Four housings per robot (800 a year) carry the lift shafts in the frame's side walls. A shaft is lowered between the walls with its bearings already on, and the housings are then pushed in from outside.

The wall's outer face is the datum. The wall is 8 mm thick, bored to 62 mm, with four M6 threads on a 54 mm square round the bore. The bearing is a 6205 (52 mm outside, 15 mm wide) and lies from 9 to 24 mm inside the datum. A 2.5 mm ring, either solid or a wave spring, fits between its outer ring and your shoulder; its bore is 42 mm. The shaft ends level with the bearing's outer face.

The radial load is up to 5.3 kN. A lever turns 30 mm inside the datum, and cables run 12 mm outside it.

The bearing lies wholly inboard of the wall, so the housing is a flanged cup that reaches through. Its spigot is 61.94 mm across, a close sliding fit in the 62 mm bore, and 24 mm long, which leaves 6 mm to the lever.

The 52 mm bore is 17.5 mm deep: 15 for the bearing and 2.5 for the ring. Behind it is a 44 mm relief, 3 mm deep. The floor is closed, so dust stays out.

Aluminium is enough, as 5,300 N over 52 × 15 mm is only 6.8 MPa. The bearing overhangs the frame's wall by 8.5 mm to its middle, and 5.3 kN × 8.5 mm = 45 N m bends the 5 mm thick spigot with only about 4 MPa. Each housing is milled from 6061-T6, with spigot and bore cut in one clamping so that they run true.

The flange is 70 mm square and 9 mm thick. Countersunk M6 screws lie flush in it, which leaves 3 mm to the cables.

CAD program (OpenSCAD, mm):

```openscad
// Bearing housing. Its flange bears at z = 0, and its spigot reaches through the wall along +Z.

$fn = 192;

THICK = 8;
WALL_Y = 156;
WALL_OUT = WALL_Y + THICK;
BEARING_D = 52;  // 6205
BEARING_W = 15;
BEARING_Y = 140;
HOUSING_SQ = 70;
HOUSING_T = 9;
HOUSING_D = 62;
HOUSING_HOLES = 54;
HOUSING_RELIEF = [44, 3];  // diameter, depth
HOUSING_CORNER = 6;
HOUSING_CHAMFER = 0.5;
SCREW = 6;
CLEAR = 6.6;
SUNK_HEAD = 2.24;  // ISO 10642, over the thread

SHAFT_END = BEARING_Y + BEARING_W;
SHIM_T = 2.5;  // a ring of this thickness locates each shaft on the right; on the left a wave spring takes up the welded frame's 0.7 each way
HOUSING_REACH = WALL_OUT - BEARING_Y;
HOUSING_SEAT = WALL_OUT - SHAFT_END - SHIM_T;
HOUSING_PLAY = 0.06;

eps = 0.01;

function grid(across) = [for (s = [[1, 1], [-1, 1], [-1, -1], [1, -1]]) s * across / 2];

module housing_outline() {
    offset(r = HOUSING_CORNER)
        square(HOUSING_SQ - 2 * HOUSING_CORNER, center = true);
}

// Starts inside the flange, so that the two fuse.
module spigot() {
    r = (HOUSING_D - HOUSING_PLAY) / 2;
    rotate_extrude()
        polygon([
            [0, -HOUSING_T / 2],
            [r, -HOUSING_T / 2],
            [r, HOUSING_REACH - HOUSING_CHAMFER],
            [r - HOUSING_CHAMFER, HOUSING_REACH],
            [0, HOUSING_REACH]
        ]);
}

// The bearing's seat, with the relief below it and the chamfer at its mouth.
module bore() {
    r = BEARING_D / 2;
    relief_r = HOUSING_RELIEF[0] / 2;
    relief_z = HOUSING_SEAT - HOUSING_RELIEF[1];
    rotate_extrude()
        polygon([
            [0, relief_z],
            [relief_r, relief_z],
            [relief_r, HOUSING_SEAT],
            [r, HOUSING_SEAT],
            [r, HOUSING_REACH - HOUSING_CHAMFER],
            [r + HOUSING_CHAMFER, HOUSING_REACH],
            [r + HOUSING_CHAMFER, HOUSING_REACH + eps],
            [0, HOUSING_REACH + eps]
        ]);
}

// A 90 degree countersunk hole, its head at z = 0 and its shank along +Z.
module sunk_hole() {
    r = CLEAR / 2;
    head_r = SCREW * SUNK_HEAD / 2;
    rotate_extrude()
        polygon([
            [0, -eps],
            [head_r, -eps],
            [head_r, 0],
            [r, head_r - r],
            [r, HOUSING_T + eps],
            [0, HOUSING_T + eps]
        ]);
}

module housing() {
    difference() {
        union() {
            translate([0, 0, -HOUSING_T])
                linear_extrude(HOUSING_T)
                    housing_outline();
            spigot();
        }
        bore();
        for (p = grid(HOUSING_HOLES))
            translate([p[0], p[1], -HOUSING_T])
                sunk_hole();
    }
}

housing();
```
